This member is the long part of a robot's upper arm, between two end fittings. Height zero is the lower fitting's end face; the upper fitting's end face is at 311 mm.

Both fittings are bored 118. The lower one reaches up to 53.5, the upper one down to 273, and both are 121 across at the mouth. Each has six countersunk M4 holes, 60° apart, at heights 12.5 and 300. The screws' tips stop 55 mm from the axis.

Steady bending is 420 N m at mid-length, with peaks of 840 N m at the lower end and some 90 N m of twist. The load is 940 mm beyond mid-length, and bending of this member should add less than 1 mm of sag there. Five loose wires, up to 4 mm thick, run through the inside. It works in coolant mist. 400 a year.

Sag decides the section, not strength. A tube 120 mm outside with a 5 mm wall has a second moment of 2.99 million mm⁴. Over 311 mm, 420 N m tilts its end by 420,000 × 311 / (69,000 × 2.99 million) = 0.00063, which is 0.6 mm at the tool. Even the 840 N m peak gives only 22 MPa where the ends are turned down.

That is a plain round section, so I take extruded 6061-T6, saw it to 310 mm and turn only the ends. They go down to 117.88, which leaves 0.06 mm all round for epoxy in the 118 bores. The steps at 53.5 and 273 meet the fittings' mouths, where 120 against 121 makes a neat edge.

Six M4 threads at each end back up the glue. The 110 mm bore ends flush with the screw tips, so nothing sticks out to rub the wires, and both bore edges are chamfered for the same reason. The length between the fittings stays bare: coolant mist may dull 6061 but hardly eats into it.

CAD program (FreeCAD, mm):

```python
"""Upper tube."""

import math
import FreeCAD as App
import Part
from FreeCAD import Vector

UPPER_ARM = 496
EDGE = 0.5  # lead-in chamfer
BOND = 0.06
LARGE_COUPLING = dict(length=20)
MEDIUM_COUPLING = dict(length=17)
LARGE = dict(neck_x=101)
MEDIUM = dict(neck_x=84)
UPPER_TUBE = dict(d=120, wall=5, seat=118, screw=4, length=UPPER_ARM - LARGE["neck_x"] - MEDIUM["neck_x"])
TUBE_SCREWS = 6
SHOULDER_COLLAR = dict(coupling=LARGE_COUPLING, tube=UPPER_TUBE, flange=4, flare=29.5, screw_at=12.5)
UPPER_COLLAR = dict(coupling=MEDIUM_COUPLING, tube=UPPER_TUBE, flange=3.5, flare=17.5, screw_at=11)


def polar(r, angle, z=0):
    return Vector(r * math.cos(math.radians(angle)), r * math.sin(math.radians(angle)), z)


def spaced(count, first=0):
    return [first + 360 * k / count for k in range(count)]


TUBE_ANGLES = spaced(TUBE_SCREWS, 30)


def chamfered(corners):
    """A half section from corners (r, z) or (r, z, chamfer)."""
    points = []
    for before, (r, z, *size), after in zip(corners[-1:] + corners, corners, corners[1:] + corners[:1]):
        if size and size[0]:
            for other in (before, after):
                step = size[0] / math.hypot(other[0] - r, other[1] - z)
                points.append((r + (other[0] - r) * step, z + (other[1] - z) * step))
        else:
            points.append((r, z))
    return points


def turned(points):
    """A piece that is one revolve."""
    wire = Part.makePolygon([Vector(r, 0, z) for r, z in points + points[:1]])
    return Part.Face(wire).revolve(Vector(0, 0, 0), Vector(0, 0, 1), 360)


def collar_length(k):
    return k["coupling"]["length"] + k["flange"] + k["flare"]


def tube_section(lower, upper):
    t = lower["tube"]
    r, length = t["d"] / 2, t["length"]
    bore, seat, z0, z1 = r - t["wall"], (t["seat"] - 2 * BOND) / 2, collar_length(lower), length - collar_length(upper)
    return chamfered([(bore, 0.5, EDGE), (seat, 0.5, EDGE), (seat, z0), (r, z0), (r, z1), (seat, z1), (seat, length - 0.5, EDGE), (bore, length - 0.5, EDGE)])


def tube_holes(lower, upper):
    """Screw holes through the wall, at their thread's full diameter."""
    t = lower["tube"]
    return [Part.makeCylinder(t["screw"] / 2, 2 * t["wall"], polar(t["d"] / 2, a, z), -polar(1, a))
            for z in (lower["screw_at"], t["length"] - upper["screw_at"]) for a in TUBE_ANGLES]


section = tube_section(SHOULDER_COLLAR, UPPER_COLLAR)
holes = tube_holes(SHOULDER_COLLAR, UPPER_COLLAR)

result = turned(section).cut(holes)
Part.show(result)
```
